- Joins a motor to a headstock and encloses the toothed belt between them, on a laser's rotary axis.
- Datum: headstock's rear face (x = 0), spindle axis (y = 0, motor side negative), tray deck (z = 0).
- Headstock: 76 mm square, spindle at z = 38. M6 threads at y = ±18, z = 11 and 65; 5 mm dowels at y = ±30, z = 38. A 32 mm pulley hub comes through.
- Motor in front: NEMA 23, at y = -79, z = 29; pilot 38.1 mm, M5 holes on a 47.14 mm square. It moves 2.5 mm each way along y to tension the belt.
- Outboard bracket on the wall's rear face, inside the housing: M5 threads for the motor's two outer screws, and a bearing for the end of the motor's shaft. Its foot reaches out to y = -107.5, from z = 0.4 to 57.6, and moves with the motor.
- Belt on the large pulley: outside radius 33.4 mm. Its toothed rim starts at x = 9.6. The motor's shaft ends at x = 32; the spindle runs on out through the back.
- Tray: M5 screws from below at x = 4.5, y = -116 and -40.
- Belt pull 234 N at a stall; motor 1.15 kg.
- Sparks and dust outside; belt reachable from behind.
- 300 a year.

Headstock and motor bolt to the same 9 mm wall, so the belt's pull closes within one piece. It is milled from 6061 plate, 35 x 160 x 78 mm, with the pocket cut from the rear. The top rim is 4 mm and the far rim 3 mm, which leaves 1.6 mm beside the belt. Thicker pads remain where the cover's M4 screws go.

The pulley turns only 0.6 mm behind the wall. The M6 heads are therefore sunk 6.2 mm, and the motor's two inner screws go into a bar that slides in a pocket 5 mm deep.

Slots for the pilot and all four motor screws give the 2.5 mm of travel each way. The dowels set the feet level with the headstock's sole, so the tray seats on both. The rear edge has a rebate 2 mm deep for a flush cover. The pocket is open below, where the cover's bent lip closes it behind the tray. The upper motor-side corner is bevelled by 24 mm.

CAD program (CadQuery, mm):

```python
"""Belt housing."""

import math
import cadquery as cq

PITCH = {3: 0.5, 4: 0.7, 5: 0.8, 6: 1}
CLEAR = {3: 3.4, 4: 4.5, 5: 5.5, 6: 6.6}
CBORE = {4: 8, 5: 10, 6: 11}
LEAD_IN = 0.5
DOWEL_D = 5
DOWEL_HOLE = 7
DOWEL_EASY = DOWEL_D + 0.02
DOWEL_DRILL = (4.8, DOWEL_HOLE + 0.6)
AXIS_H = 38  # spindle over the tray
OVERHANG_Y = 122  # motor side of tray and belt housing
HEAD_W = 2 * AXIS_H
MAIN_LIP_D = 41
HOUSING_L, HOUSING_H, HOUSING_BEVEL = 35, 78, 24
WALL_T, WALL_SINK, RIM_T, FAR_T, POCKET_R = 9, 6.2, 4, 3, 6.5
CORNER_PAD, FOOT_PAD, SIDE_PAD, TOP_PAD, TOP_PAD_Y = 17, 12.5, 11.5, 12.5, -80  # metal round the cover's screws
HOUSING_SCREWS, HOUSING_DOWEL_Y = (18, 27), 30  # about the spindle
HOUSING_FEET = (-116, -40)  # screws from the tray
COVER_T = 2
COVER_RIM = 2
COVER_SCREWS = [(31, 9), (30, 70), (-94, 70), (-115, 9)]
REBATE_R = 3.5
BELT_PITCH = 3
BELT_TEETH = 98
BIG_TEETH, SMALL_TEETH = 68, 17
BIG_R, SMALL_R = (n * BELT_PITCH / (2 * math.pi) for n in (BIG_TEETH, SMALL_TEETH))
CENTRES = 80
for _ in range(20):
    SLANT = math.asin((BIG_R - SMALL_R) / CENTRES)
    CENTRES = (BELT_PITCH * BELT_TEETH - BIG_R * (math.pi + 2 * SLANT) - SMALL_R * (math.pi - 2 * SLANT)) / (2 * math.cos(SLANT))
MOTOR_HOLES = 47.14
MOTOR_PILOT = (38.1, 1.6)
MOTOR_H = 29
MOTOR_Y = -math.sqrt(CENTRES**2 - (AXIS_H - MOTOR_H) ** 2)
MOTOR_TRAVEL = 2.5  # each way, to fit and tighten the belt
NUT_BAR_W, NUT_BAR_T, NUT_BAR_PLAY = 8, 5, 0.2  # takes the motor's two inner screws


def tapped(part, plane, points, d, depth):
    """Blind threads, drilled two pitches deeper."""
    return (
        part.copyWorkplane(plane)
        .pushPoints(points).hole(d, depth)
        .pushPoints(points).hole(d - PITCH[d], depth + 2 * PITCH[d])
    )


def reamed(part, plane, points, d):
    """Blind dowel holes with a lead-in."""
    return (
        part.copyWorkplane(plane)
        .pushPoints(points).cskHole(d, d + 2 * LEAD_IN, 90, depth=DOWEL_HOLE)
        .pushPoints(points).hole(*DOWEL_DRILL)
    )


HOUSING_BOLTS = [(a * HOUSING_SCREWS[0], AXIS_H + b * HOUSING_SCREWS[1]) for a in (-1, 1) for b in (-1, 1)]
HOUSING_DOWELS = [(side * HOUSING_DOWEL_Y, AXIS_H) for side in (-1, 1)]
MOTOR_BOLTS = [(MOTOR_Y + a * MOTOR_HOLES / 2, MOTOR_H + b * MOTOR_HOLES / 2) for a in (-1, 1) for b in (-1, 1)]
NUT_BAR_AT = (MOTOR_Y + MOTOR_HOLES / 2, MOTOR_H)
NUT_POCKET = [size + NUT_BAR_W + NUT_BAR_PLAY for size in (2 * MOTOR_TRAVEL, MOTOR_HOLES)]
M4_DEEP = 9
M5_DEEP = 12


def housing_outline(inset=0, bottom=0):
    """(y, z) of the belt housing's outside, moved in by inset."""
    far, near, top = HEAD_W / 2 - inset, inset - OVERHANG_Y, HOUSING_H - inset
    bevel = HOUSING_BEVEL - inset * (2 - math.sqrt(2))
    return [(far, bottom), (far, top), (near + bevel, top), (near, top - bevel), (near, bottom)]


FAR_IN, NEAR_IN, TOP_IN = HEAD_W / 2 - FAR_T, SIDE_PAD - OVERHANG_Y, HOUSING_H - RIM_T
MOUTH_Y = FAR_IN - FOOT_PAD  # the pocket is open below, between this and NEAR_IN
POCKET = [(MOUTH_Y, -20), (MOUTH_Y, CORNER_PAD + 2 - FOOT_PAD), (FAR_IN, CORNER_PAD + 2), (FAR_IN, TOP_IN - CORNER_PAD), (FAR_IN - CORNER_PAD, TOP_IN),
          (TOP_PAD_Y + TOP_PAD - RIM_T, TOP_IN), (TOP_PAD_Y, HOUSING_H - TOP_PAD), (NEAR_IN, HOUSING_H - TOP_PAD), (NEAR_IN, -20)]


def across(x):
    """The (y, z) workplane at x."""
    return cq.Workplane("YZ", origin=(x, 0, 0))


# room for the belt
belt_room = across(WALL_T).polyline(POCKET).close().extrude(HOUSING_L).edges("|X").fillet(POCKET_R)

# the cover lies flush in this rebate
rebate = (
    across(HOUSING_L)
    .polyline(housing_outline(COVER_RIM, -20)).close()
    .extrude(-COVER_T)
    .edges("|X").fillet(REBATE_R)
)

# the nut bar slides in this, clear of the belt
nut_pocket = (
    across(WALL_T)
    .center(*NUT_BAR_AT)
    .rect(*NUT_POCKET)
    .extrude(-NUT_BAR_T)
    .edges("|X").fillet(NUT_BAR_W / 2)
)

housing = (
    across(0)
    .polyline(housing_outline()).close()
    .extrude(HOUSING_L)
    .cut(belt_room)
    .cut(rebate)
    # the spindle's way, and the slots in which the motor tightens the belt
    .copyWorkplane(across(0))
    .pushPoints([(0, AXIS_H)]).circle(MAIN_LIP_D / 2).cutBlind(WALL_T)
    .pushPoints([(MOTOR_Y, MOTOR_H)])
    .slot2D(2 * MOTOR_TRAVEL + MOTOR_PILOT[0] + 0.1, MOTOR_PILOT[0] + 0.1).cutBlind(WALL_T)
    .pushPoints(MOTOR_BOLTS).slot2D(2 * MOTOR_TRAVEL + CLEAR[5], CLEAR[5]).cutBlind(WALL_T)
    .cut(nut_pocket)
    .copyWorkplane(across(WALL_T))
    .pushPoints(HOUSING_BOLTS).cboreHole(CLEAR[6], CBORE[6], WALL_SINK, depth=WALL_T)
)
housing = reamed(housing, cq.Workplane("ZY"), [(z, y) for y, z in HOUSING_DOWELS], DOWEL_EASY)
housing = tapped(housing, across(HOUSING_L - COVER_T), COVER_SCREWS, 4, M4_DEEP)
housing = tapped(housing, cq.Workplane("YX"), [(y, WALL_T / 2) for y in HOUSING_FEET], 5, M5_DEEP)

result = housing
```
